Ten leads pass the tail of the servo motor in a robot's elbow, and as the joint swings they must not tug at the motor's plugs. We need a piece on that tail to which one cable tie, 3.6 mm wide, can clamp them all. From the tail's end face: the tail is 40 mm across for 20 mm, with three M3 threads on a 32 mm circle, one of them in line with the bundle's middle, and the two plugs sit 18 mm forward, 60° to either side of the bundle's middle. Eight leads go past (six of 5 mm, two of 4 mm); a 6 mm and a 5 mm lead end at the plugs. All this turns inside a fixed 68 mm bore, dry and warm. Forty a year.

Bundle, plugs and bore leave only a ring of space, so the collar is a cup over the motor's tail with a saddle round it. The cup has a 40.4 mm bore, 2 mm walls and a 3 mm floor, held by three countersunk M3.

The saddle is 7 mm long and starts 1 mm behind the plugs. At 65 mm across it clears the fixed bore by 1.5 mm, and the tie, drawn tight, clears it by 1.3 mm. Each lead has its own hollow, as deep as the lead needs to stand 0.5 mm proud of the tie's seat, so thick and thin ones are all gripped. The eight that pass lie 11.8° apart, and the motor's own two lie in line with their plugs.

A 4 mm groove keeps the tie from sliding off, and a flat on the far side makes room for its head.

Ten hollows in a thin cup suit powder printing in PA12, without a tool. Tumbling smooths what the leads touch.

The part in FreeCAD (millimetres):

```python
"""Elbow lead collar."""

import math
import FreeCAD as App
import Part
from FreeCAD import Vector


def polar(r, angle, z=0):
    return Vector(r * math.cos(math.radians(angle)), r * math.sin(math.radians(angle)), z)


CLEARANCE = {2.5: 2.9, 3: 3.4, 4: 4.5, 5: 5.5, 6: 6.6, 8: 9, 10: 11}
SUNK_HEAD = 2.24  # ISO 10642 head, in thread diameters
LEAD = 0.5  # lead-in chamfer
RESOLVER = (40, 110)
PLUGS = (28, 60, 92)  # radius, angle to each side, depth of the two sockets
LANE_D, LANE_PITCH = (6, 5, 5, 5, 5, 5, 5, 5, 4, 4, 5, 7), 7.2  # twelve leads in two rows
LANES = {"A3": (0, 10), "A4": (3, 2), "A5": (4, 5), "A6": (7, 6), "tool": (8, 9)}  # power and resolver; air and fieldbus
PAST_ELBOW = sorted(lane for axis in ("A4", "A5", "A6", "tool") for lane in LANES[axis])
r, flat, lanes, pitch = 31.5, 26, PAST_ELBOW, 11.8  # flat: under the tie's head; lanes: the leads that pass the motor, pitch degrees apart
COLLAR_FLOOR, COLLAR_WALL, COLLAR_SADDLE, LEAD_GRIP = 3, 2, 7, 0.5
TIE_STRAP = (3.6, 1.2)
TIE_LIP = 1
A4_SLEEVE = (24, 21, 166, 32)
SLEEVE_PLAY = 0.4
SLEEVE_SCREWS = 3


def collar_lane(lane):
    """Angle at which a lead lies on the collar, on its way past the motor or to its plug."""
    if lane in lanes:
        return pitch * (lanes.index(lane) - (len(lanes) - 1) / 2)
    return math.copysign(PLUGS[1], lane_at(lane))


def tied_disc(r, flat, z, height):
    """A disc from z up, with a flat on its -x side and rounded corners beside it."""
    disc = Part.makeCylinder(r, height, Vector(0, 0, z))
    disc = disc.cut(Part.makeBox(r, 4 * r, height + 2, Vector(-flat - r, -2 * r, z - 1)))
    corners = [e for e in disc.Edges if e.CenterOfMass.x < 0 and e.BoundBox.ZLength > height / 2]
    return disc.makeFillet(3, corners)


def lane_at(lane):
    """A lead's place across the harness."""
    return LANE_PITCH * (lane // 2 - 2.5)


cap = RESOLVER[0] + SLEEVE_PLAY
saddle_z = PLUGS[2] + 1 + COLLAR_SADDLE / 2 - RESOLVER[1]
bottom = saddle_z - COLLAR_SADDLE / 2

# Cup with a rounded rim
collar = Part.makeCylinder(cap / 2 + COLLAR_WALL, COLLAR_FLOOR - saddle_z, Vector(0, 0, saddle_z))
rim = [e for e in collar.Edges if e.CenterOfMass.z > COLLAR_FLOOR - 0.01]
collar = collar.makeFillet(COLLAR_WALL, rim)

# Saddle with the tie's groove
saddle = tied_disc(r + TIE_LIP, flat + TIE_LIP, bottom, COLLAR_SADDLE)
groove = TIE_STRAP[0] + SLEEVE_PLAY
groove_z = saddle_z - groove / 2
ring = Part.makeCylinder(2 * r, groove, Vector(0, 0, groove_z)).cut(tied_disc(r, flat, groove_z, groove))
collar = collar.fuse(saddle.cut(ring)).removeSplitter()

# Leads
for lane in (*lanes, *LANES["A3"]):
    place = polar(r + LEAD_GRIP, collar_lane(lane), bottom)
    collar = collar.cut(Part.makeCylinder(LANE_D[lane], COLLAR_SADDLE, place))

# Motor's tail
collar = collar.cut(Part.makeCylinder(cap / 2, -bottom, Vector(0, 0, bottom)))
collar = collar.cut(Part.makeCone(cap / 2 + 2 * LEAD, cap / 2, 2 * LEAD, Vector(0, 0, bottom - LEAD)))

# Screws
d, head = CLEARANCE[3], SUNK_HEAD * 3
sink = (head - d) / 2
for k in range(SLEEVE_SCREWS):
    place = polar(A4_SLEEVE[3] / 2, 360 * k / SLEEVE_SCREWS)
    collar = collar.cut(Part.makeCylinder(d / 2, COLLAR_FLOOR + 2, place - Vector(0, 0, 1)))
    collar = collar.cut(Part.makeCone(d / 2, head / 2, sink, place + Vector(0, 0, COLLAR_FLOOR - sink)))

result = collar.removeSplitter()
Part.show(result)
```
